- The arm that a model servo turns; owners hook pushrods to it and swap it by hand.
- Datum: the end face of the servo's shaft.
- Shaft: 25-tooth serration, 5.9 mm over the crests and 5.4 at the roots, running 3.6 mm back from the end; tapped M3 for a retaining screw.
- The servo's case, a boss 10.6 mm across, begins 4.2 mm below the shaft's end and must not be touched.
- Links of 1.4 mm wire, at several radii out to at least 12 mm. The owner should be able to trim the neutral angle in steps much finer than one spline tooth.
- Stall torque 1.52 N m, either way. Outdoors, dust.
- 100,000 a year.

One spline tooth is 14.4 degrees, too coarse for trimming. Six arms at 60 degrees solve that: 60 isn't a whole number of teeth, so moving the link to another arm and turning the horn back gives steps of 2.4 degrees.

The horn is moulded in PA6-GF30, socket included. At stall the spline carries 1,520 / 2.83 = 538 N, or 21.5 N a tooth. On flanks 0.25 mm high and about 3 mm long that is 29 MPa, which the nylon stands.

The hub is 8.8 mm across and 3.6 deep, so it uses the whole spline and stays 0.6 mm off the case. The socket is 0.02 mm tight, for fitting by hand, with a cone to find the teeth. The screw's head sits in a recess 1.2 mm deep, with 1.2 mm left under it. The arms are 2.4 mm thick, with 1.5 mm holes at 7.5, 10.5 and 13.5 mm.

CAD program (FreeCAD, mm):

```python
"""Horn."""

import FreeCAD as App
import Part
from FreeCAD import Vector
from math import acos, atan2, cos, degrees, radians, sin, tan

DRAFT = 0.6
SKIN_DRAFT = 1
SPLINE_TEETH = 25
SPLINE_D = 5.9
SPLINE_ROOT = 5.4
SPLINE_LAND = 0.1
HORN_ARMS, HORN_ANGLE = 6, 6
HORN_R, HORN_T, HORN_TIP_R, HORN_NOTCH_R = 15.8, 2.4, 2.5, 7.4
HORN_HOLE_D, HORN_HOLE_RADII = 1.5, (7.5, 10.5, 13.5)
HUB_D, HUB_L = 8.8, 3.6
GROOVE_D, RING_D, RECESS_D, RECESS_DEPTH, HORN_BORE = 9, 7, 5.8, 1.2, 3.2
SPLINE_PRESS = 0.02  # the horn goes on and comes off by hand
NOTCH_EDGE = 0.001  # the notches start all but sharp and round out with the draft
UP, DOWN = Vector(0, 0, 1), Vector(0, 0, -1)


def edges_at(part, z):
    return [e for e in part.Edges if all(abs(v.Z - z) < 1e-3 for v in e.Vertexes)]


def polar(r, angle, z=0):
    return Vector(r * cos(radians(angle)), r * sin(radians(angle)), z)


def spline_corners(press=0):
    """The serration, anticlockwise from the groove on +X: straight flanks, with a land at each root and crest."""
    tip_r, root_r, step = (SPLINE_D - press) / 2, (SPLINE_ROOT - press) / 2, 360 / SPLINE_TEETH
    land = degrees(SPLINE_LAND / SPLINE_D)
    tooth = [(root_r, land), (tip_r, step / 2 - land), (tip_r, step / 2 + land), (root_r, step - land)]
    return [polar(r, k * step + angle) for k in range(SPLINE_TEETH) for r, angle in tooth]


def spline_outline(press=0):
    corners = spline_corners(press)
    edges = []
    for k, (start, end) in enumerate(zip(corners, corners[1:] + corners[:1])):
        if k % 2:
            middle = start + end
            middle = middle * (start.Length / middle.Length)
            edges.append(Part.Arc(start, middle, end).toShape())
        else:
            edges.append(Part.LineSegment(start, end).toShape())
    return Part.Face(Part.Wire(edges))


def horn_outline(inset, z):
    """The arms at height z, drawn in by inset, with an arc of that radius around each notch."""
    root, centre = polar(HORN_NOTCH_R, 180 / HORN_ARMS), Vector(HORN_R - HORN_TIP_R, 0, 0)
    side = root - centre
    normal = polar(1, degrees(atan2(side.y, side.x) - acos(HORN_TIP_R / side.Length)))
    touch = centre + normal * (HORN_TIP_R - inset)
    corner = root - normal * inset
    edges = []
    for k in range(HORN_ARMS):
        arm = App.Rotation(UP, k * 360 / HORN_ARMS)
        following = App.Rotation(UP, (k + 1) % HORN_ARMS * 360 / HORN_ARMS)
        b = arm.multVec(Vector(touch.x, -touch.y, z))
        tip = arm.multVec(Vector(HORN_R - inset, 0, z))
        c = arm.multVec(Vector(touch.x, touch.y, z))
        d = arm.multVec(Vector(corner.x, corner.y, z))
        notch = polar(HORN_NOTCH_R - inset, (k + 0.5) * 360 / HORN_ARMS, z)
        next_a = following.multVec(Vector(corner.x, -corner.y, z))
        next_b = following.multVec(Vector(touch.x, -touch.y, z))
        edges += [
            Part.Arc(b, tip, c).toShape(),
            Part.LineSegment(c, d).toShape(),
            Part.Arc(d, notch, next_a).toShape(),
            Part.LineSegment(next_a, next_b).toShape(),
        ]
    return Part.Wire(edges)


def turned(*points):
    """Solid of revolution about Z from (radius, height) points."""
    corners = [Vector(r, 0, z) for r, z in points]
    return Part.Face(Part.makePolygon(corners + corners[:1])).revolve(Vector(0, 0, 0), UP, 360)


socket = spline_outline(SPLINE_PRESS)
horn = Part.makeLoft([horn_outline(NOTCH_EDGE, 0), horn_outline(HORN_T * tan(radians(SKIN_DRAFT)), HORN_T)], True, True)
horn = horn.makeFillet(0.2, edges_at(horn, HORN_T))
hub = Part.makeCone(HUB_D / 2, HUB_D / 2 - HUB_L * tan(radians(SKIN_DRAFT)), HUB_L, Vector(0, 0, 0), DOWN)
horn = horn.fuse(hub).removeSplitter()

# Groove, ring and screw recess
floor = HORN_T - RECESS_DEPTH
groove = turned((RING_D / 2, HORN_T), (RING_D / 2 + 0.05, floor), (GROOVE_D / 2 - 0.05, floor), (GROOVE_D / 2, HORN_T))
recess = turned((0, 0), (HORN_BORE / 2 - 0.05, 0), (HORN_BORE / 2, floor), (RECESS_D / 2 - 0.05, floor), (RECESS_D / 2, HORN_T), (0, HORN_T))
horn = horn.cut(groove).cut(recess)

hole_end_r = HORN_HOLE_D / 2 - HORN_T * tan(radians(DRAFT))
holes = [
    Part.makeCone(HORN_HOLE_D / 2, hole_end_r, HORN_T, polar(radius, k * 360 / HORN_ARMS, HORN_T), DOWN)
    for radius in HORN_HOLE_RADII
    for k in range(HORN_ARMS)
]
horn = horn.cut(holes)

# 25T spline socket with its lead-in
socket.rotate(Vector(0, 0, 0), UP, -HORN_ANGLE)
horn = horn.cut(socket.extrude(Vector(0, 0, -HUB_L)))
horn = horn.cut(Part.makeCone(SPLINE_D / 2 + 0.15, SPLINE_D / 2 - 0.45, 0.6, Vector(0, 0, -HUB_L)))

result = horn
Part.show(result)
```
